Each arm of a drone carries a signal lamp on the circuit board inside its speed controller, and this cap covers the lamp's window and lets the light out to the sides as well as upward. The window is 10 × 44 mm, in the flat top of a painted die-cast case; around the window there is a flat area of about 25 × 68 mm between the case's end, 11.2 mm from the window's centre, and a raised hump, 14.3 mm from it. It must keep out rain and spray, stand knocks from hands and branches, and is needed 8,000 times a year.

Light, weather and knocks point to polycarbonate, injection-moulded, in a UV-stabilised grade, since the plain one yellows and turns brittle in the sun. The cap is a shallow box of 21 × 66 × 10 mm, which stays on the flat area with about 2 mm to spare lengthwise. Across, centred on the window, it has 3.8 mm to spare at the hump but only 0.7 mm at the case's end. Standing 10 mm proud, it shows light through its sides as well, provided that the polycarbonate is milky: the lamp lies below the case's top, so through clear walls its light would only slant upward.

The wall is 2.4 mm all round and on top, so that it cools evenly and stays free of sink marks. Corners have a 5.5 mm radius, and the upper edge is bevelled by 2 mm over the last 3 mm, so branches slide off. The sides draw in by 0.4 mm for release from the tool.

Its rim is a plain closed face 2.4 mm wide, bonded to the case. The opening inside the rim is about 16 × 61 mm, so the glue stays 3 mm away from the window at the nearest place. There are no screws, and so no holes to seal.

The model, in FreeCAD:

```python
"""Lamp cap."""

import math
import FreeCAD as App
import Part
from FreeCAD import Vector

WALL = 2.4
LAMP_L = 66
LAMP_W = 21
LAMP_H = 10


def outline(z, by, radius):
    """The plan at height z, each side moved inward, its corners rounded."""
    x, y = LAMP_W / 2 - by - radius, LAMP_L / 2 - by - radius
    corners = []
    for cx, cy, start in [(-x, -y, 180), (x, -y, 270), (x, y, 0), (-x, y, 90)]:
        angles = [math.radians(start + turn) for turn in (0, 45, 90)]
        corners.append([Vector(cx + radius * math.cos(a), cy + radius * math.sin(a), z) for a in angles])
    edges = []
    for corner, following in zip(corners, corners[1:] + corners[:1]):
        edges.append(Part.Arc(*corner).toShape())
        edges.append(Part.makeLine(corner[2], following[0]))
    return Part.Wire(edges)


def stack(levels, radius):
    """A ruled loft through outlines, each given as (height, inset); its flat sides are true planes."""
    loft = Part.makeLoft([outline(z, by, radius) for z, by in levels], True, True)
    faces = []
    for side in loft.Faces:
        if side.findPlane():
            u0, u1, v0, v1 = side.ParameterRange
            normal = side.normalAt((u0 + u1) / 2, (v0 + v1) / 2)
            side = Part.Face(side.OuterWire)
            if side.normalAt(0, 0).dot(normal) < 0:
                side.reverse()
        faces.append(side)
    return Part.makeSolid(Part.Shell(faces))


def room(levels, wall, radius):
    """The hollow of a cup whose outside is stack(levels), open at the first level."""
    drops = [0, *[0.4 * wall] * (len(levels) - 2), wall]
    return stack([(z - drop, by + wall) for (z, by), drop in zip(levels, drops)], max(radius - wall, 0.8))


levels = [(0, 0), (LAMP_H - 3, 0.4), (LAMP_H, 2.4)]
cap = stack(levels, 5.5).cut(room(levels, WALL, 5.5))

result = cap
Part.show(result)
```
